- Holds the upright guide tube of a robot's pull-out handle to a horizontal frame plate. A second collar grips the tube 89 mm away on another plate.
- Datum: the tube's centre, on the plate; x to the side, y rearward.
- Tube: steel, 40 mm in x, 25 in y, passing through the plate.
- Plate: two M6 nuts at x ±33, y -4.
- A cover stands at y 18; other units begin at x ±60.
- Load: 860 N forward or back, from a 100 N push at the raised handle. The tube must neither rattle nor slide.
- The tube's height is set at assembly, then locked.
- Inside the covers, now and then damp. 2,000 a year.

The tube has to slide for setting and then sit without play, so the collar is a split clamp. It is cut by laser from 8 mm stainless 304, flat, with nothing to bend or weld. The opening is 40.3 × 25.3 mm, an easy fit until an M4 screw across two front ears draws the 2 mm slit together. The M6 holes are 6.6 mm, so the halves can close first and are then bolted down.

The screw closes the collar on the tube's sides only, and alone would leave up to 0.3 mm of play fore and aft, the way of the load. Friction can't be trusted with that: it takes 860 / 2 / 0.15 = 2.9 kN on each side, and the 1.9 kN in the screw for this would bend the front bar to 1,900 × 8.7 / 72 = 230 MPa, past its yield. So each collar gets a stainless shim of 38 × 12 × 0.25 mm, or the thickest that goes in, between tube and rear bar, with its top 4 mm folded over the bar. It is pushed in from above once the tube's height is set, and is nearly as wide as the tube: one of 30 mm would crowd the load onto the bar's middle and bend it a quarter more than an even load does. The front halves swing in by 0.1 mm as the slit closes, and take up the rest. Tighten the M4 screw to 1 N m.

The cover leaves little room behind the tube, so the rear bar is only 4.85 mm thick and also serves as the clamp's hinge. Under 860 N, spread over the shim's 38 mm and taken as a simple beam of 40 mm, it sees 860 × (40 / 4 - 38 / 8) / 31 = 146 MPa. Closing the clamp by 0.15 mm a side adds some 136 MPa, and the 282 MPa together lie above the 205 MPa yield of 304. So the bar may take a small set, but it holds: with its plastic section of 47 mm³ it gives way only at 205 × 47 / 5.25 = 1,840 N. The ears go in front, where there is space; the split bar there is 7.35 mm thick and sees less.

The 8 mm thickness gives the M4 hole 1.75 mm of metal above and below. One ear is drilled clear and the other tapped, so no loose nut is needed.

CAD program (OpenSCAD, mm):

```openscad
// Guide collar. It lies flat on a plate and pinches the guide.

$fn = 96;

SIDES = [1, -1];  // left, right
SLAB = 8;
GUIDE_W = 40;
GUIDE_T = 25;
COLLAR_SCREW = [33, -4];
COLLAR_SLIT = 2;
COLLAR_EAR_X = 17;
PINCH_Y = -25;
COLLAR_PLAY = 0.15;  // the screw closes it at the sides; a shim behind the guide fills it fore and aft

// ISO 273, medium
CLEAR_M4 = 4.5;
CLEAR_M6 = 6.6;

eps = 0.01;

// A rounded rectangle between two corners.
module rounded(low, high, radius) {
    offset(r = radius)
        translate(low + [radius, radius])
            square(high - low - 2 * [radius, radius]);
}

module collar_outline() {
    wing = COLLAR_SCREW[0] + 11;
    rear = GUIDE_T / 2 + 5;
    bar = PINCH_Y + 5;
    ear = PINCH_Y - 5;
    guide = [GUIDE_W / 2 + COLLAR_PLAY, GUIDE_T / 2 + COLLAR_PLAY];

    difference() {
        union() {
            rounded([-wing, bar], [wing, rear], 6);
            translate([-COLLAR_EAR_X, ear])
                square([2 * COLLAR_EAR_X, -ear]);
        }
        rounded(-guide, guide, 1);
        translate([-COLLAR_SLIT / 2, ear - eps])
            square([COLLAR_SLIT, -ear + eps]);
        for (s = SIDES)
            translate([s * COLLAR_SCREW[0], COLLAR_SCREW[1]])
                circle(d = CLEAR_M6);
    }
}

difference() {
    linear_extrude(SLAB)
        collar_outline();
    for (hole = [[1, CLEAR_M4], [-1, 4]])
        translate([0, PINCH_Y, SLAB / 2])
            rotate([0, hole[0] * 90, 0])
                cylinder(d = hole[1], h = COLLAR_EAR_X + eps);
}
```
